A robot's gripper holds an egg tray by two opposite edges. This part holds one edge, and lets the tray slide out lengthwise when it's pushed.

- Seat: a cylinder's steel yoke, 110 x 42 mm, with four M6 threads at x = ±25, y = ±12 from its centre. z points from the yoke to the tray; +y is down in use.
- Tray rim: 20 mm deep, its middle at y = -9.
- The facing jaw is 322 mm long; there is room for 340 mm here, and for 20 mm of height on the yoke.
- Squeeze 147 N; half of a 15 kg tray hangs on this edge.
- Nothing may catch the sliding rim.
- Wiped with mild disinfectant. Number needed: 400 yearly.

The rim must slide without scraping, so I take acetal: slippery, tough and untouched by mild disinfectant. A bar of 322 x 50 x 16 mm matches the facing jaw.

A groove 22 mm wide and 5 mm deep runs from end to end, from y = -20 to 2. That gives the 20 mm rim 2 mm of play. Below it is a lip 23 mm wide, which carries the tray's 74 N; the lip above needs only 5 mm.

Two of the four screws lie in the groove. Their holes are counterbored 10 mm from the front, so a button head on a 7 mm steel sleeve ends 0.7 mm under the groove's floor. The 8.1 mm holes take these sleeves, which carry the screws' preload, as acetal would creep under it.

Corners are rounded and the front edges chamfered. All cuts are straight, so milling from plate needs no mould at 400 a year.

The part in CadQuery (millimetres):

```python
"""Lower strip."""

import cadquery as cq

COUNTERBORE = {5: 10, 6: 11, 8: 14, 10: 17.5}

GRIPPER_LEFT = -380
GRIPPER_WAIST = -58
BAR_CORNER = 4
BAR_CHAMFER = 2
JAW_W = GRIPPER_WAIST - GRIPPER_LEFT
GUIDED_H = 48
YOKE_BOLTS = [(x, y) for x in (-25, 25) for y in (12, 36)]
STRIP_W = 50
STRIP_T = 16
GROOVE_DEPTH = 5
LOWER_GROOVE = (-20, 2)
SLEEVE_D = 8
SLEEVE_H = 7
SLEEVE_HEAD = 1
LOWER_STRIP_BOLTS = [(x, y - GUIDED_H / 2) for x, y in YOKE_BOLTS]

groove = (
    cq.Workplane("XY", origin=(0, sum(LOWER_GROOVE) / 2, STRIP_T - GROOVE_DEPTH))
    .rect(2 * JAW_W, LOWER_GROOVE[1] - LOWER_GROOVE[0])
    .extrude(GROOVE_DEPTH)
)

result = (
    cq.Workplane("XY")
    .rect(JAW_W, STRIP_W)
    .extrude(STRIP_T)
    .edges("|Z")
    .fillet(BAR_CORNER)
    .faces(">Z")
    .edges()
    .chamfer(BAR_CHAMFER)
    .cut(groove)
    .faces(">Z")
    .workplane(origin=(0, 0, STRIP_T))
    .pushPoints(LOWER_STRIP_BOLTS)
    .cboreHole(SLEEVE_D + 0.1, COUNTERBORE[6], STRIP_T - SLEEVE_H + SLEEVE_HEAD)
)
```
